- Outer vacuum wall round a pump's blade stack; it also clamps the stack. Heights are from the body's deck.
- Body: 113.9 spigot with a 2 mm O-ring centred at 4.5, groove root 111. Six M5 screws come up on a 126 circle, from 30°, to 9 high.
- Stack: 113.8 outside, 109 inside, top at 118.4, varying by up to 0.62. It must always be pressed.
- Inlet flange, welded on: 118.06 socket from 119 to 122.5, with a 99 bore.
- Vent tube, welded in at the front: 13.94 diameter, at 50.8. Its gas enters the stack by four holes at 53.7 high, 45° off the front and every 90°.
- Atmosphere outside, high vacuum inside, 80 °C bake; must help contain a broken rotor.
- Largest diameter 160.
- Quantity: 600 a year.

304L welds cleanly to flange and vent tube and needs no coating. The wall is turned.

An inner shoulder at 118.4 presses the stack, so the bottom edge must not touch the deck: it stops 0.8 above, more than the 0.62 of error. The seal therefore works on the 114 bore, where height does not matter; the ring is squeezed to 1.5 mm. A 30° flare leads the bore over it.

The skirt is 138 outside. Its 12 mm wall holds the M5 threads and backs the lower rows. A cone then narrows it to the 118 neck that fits the flange. There the wall is 2 mm: atmosphere stresses it by only 0.1 × 59 / 2 = 3 MPa, but it is the weak place in a crash, which must be tested.

Inside, a 118 gallery, 10 mm high, spreads vent gas to all four holes. Above the shoulder the bore tapers to 99, to meet the flange.

The part in build123d (millimetres):

```python
"""Envelope. z = 0 is its bottom edge, 0.8 above the body's deck."""

from math import radians, tan
from build123d import *

OD, NECK_D, EDGE = 138, 118, 0.4
LEAD_IN, LEAD_SLOPE = 1.5, tan(radians(30))  # where a bore slides over an O-ring
TAPPED = {3: 10, 4: 10, 5: 11, 6: 12}  # depths of blind threads
RUN_OUT = 3  # tap drills go so much deeper
CORE = {3: 2.5, 4: 3.3, 5: 4.2, 6: 5}
FOOT_H = 3
STAND_H = 57
BASE_H = 12
BODY_H = 75
SEAM = 0.8
BORE = 114
SPIGOT_H = 9
TIE_PCD = 126
KF10 = (30, 12.2, 14, 10)
VENT_Z = 50
SKIRT_H, CONE_H, INLET_Z = 58, 7, 118.2
INLET_BORE = 99
WELD_SEAT = 3.5
GALLERY_D = 118
GALLERY_H = 10
ROW_PITCH = 10
OUTLET, MIDDLE, INLET = (20, 26, 28, 70), (25, 28, 34, 62), (35, 34, 42, 56)
ROWS = [OUTLET] * 5 + [MIDDLE] * 3 + [INLET] * 3  # from below; a stator lies over each row but the last
SHEET = 0.6
SPACER_BORE = 109
STACK_H = len(ROWS) * ROW_PITCH - SHEET
Z_BASE = FOOT_H + STAND_H
Z_BODY = Z_BASE + BASE_H
Z_DECK = Z_BODY + BODY_H
Z_ENVELOPE = Z_DECK + SEAM
Z_STACK = Z_DECK + SPIGOT_H
FLIP = Rot(180, 0, 0)
CUT = Mode.SUBTRACT


def up(z):
    return Pos(0, 0, z)


def port(angle, r, z):
    """A place on the pump's side: z points outward, y up."""
    return Rot(0, 0, angle) * Pos(0, -r, z) * Rot(90, 0, 0)


def around(pcd, count, start=0):
    return [Rot(0, 0, start + k * 360 / count) * Pos(0, -pcd / 2) for k in range(count)]


TIES = around(TIE_PCD, 6, 30)


def wall(inner, outer, low, high, mode=Mode.ADD):
    """A rectangle of a half section, between two diameters and two heights."""
    with Locations(((inner + outer) / 4, (low + high) / 2)):
        Rectangle((outer - inner) / 2, high - low, mode=mode)


def taper(*corners, mode=Mode.ADD):
    """A polygon of a half section, from (diameter, height) corners, anticlockwise."""
    Polygon(*[(d / 2, z) for d, z in corners], align=None, mode=mode)


def corner(half, d, z):
    return half.vertices().sort_by_distance((d / 2, z))[0]


def lead_in(d, z, way=1):
    """Flares the mouth of a bore that opens upward (1) or downward (-1) at z."""
    taper(*[(0, z - way * LEAD_IN), (d, z - way * LEAD_IN), (d + 2 * LEAD_SLOPE * LEAD_IN, z), (0, z)][::way], mode=CUT)


def disc(d, low, high, mode=Mode.ADD):
    with Locations((0, 0, (low + high) / 2)):
        Cylinder(d / 2, high - low, mode=mode)


def tapped(size, face, places, side=Pos()):
    """Blind coarse threads, down from a face, or up into it with side=FLIP."""
    with Locations(*[face * place * side for place in places]):
        disc(size, -TAPPED[size], 0, CUT)
        disc(CORE[size], -TAPPED[size] - RUN_OUT, 0, CUT)


shoulder, top = Z_STACK + STACK_H - Z_ENVELOPE, INLET_Z + WELD_SEAT
with BuildPart() as envelope:
    with BuildSketch(Plane.XZ) as half:
        taper((BORE, 0), (OD, 0), (OD, SKIRT_H), (NECK_D, SKIRT_H + CONE_H), (NECK_D, top), (BORE, top))
        chamfer(corner(half, OD, 0), EDGE)
        lead_in(BORE, 0, -1)
        # This shoulder presses the stack onto the body
        taper((SPACER_BORE, shoulder), (BORE, shoulder), (BORE, top), (INLET_BORE, top), (INLET_BORE, top - 1))
        chamfer(corner(half, NECK_D, top), EDGE)
        # Vent gas spreads in this gallery and enters the stack through the vent ring
        wall(BORE, GALLERY_D, VENT_Z - GALLERY_H / 2, VENT_Z + GALLERY_H / 2, CUT)
    revolve(axis=Axis.Z)
    with Locations(port(0, 0, VENT_Z)):
        disc(KF10[2], 0, OD, CUT)
    tapped(5, up(0), TIES, FLIP)

result = envelope.part
```
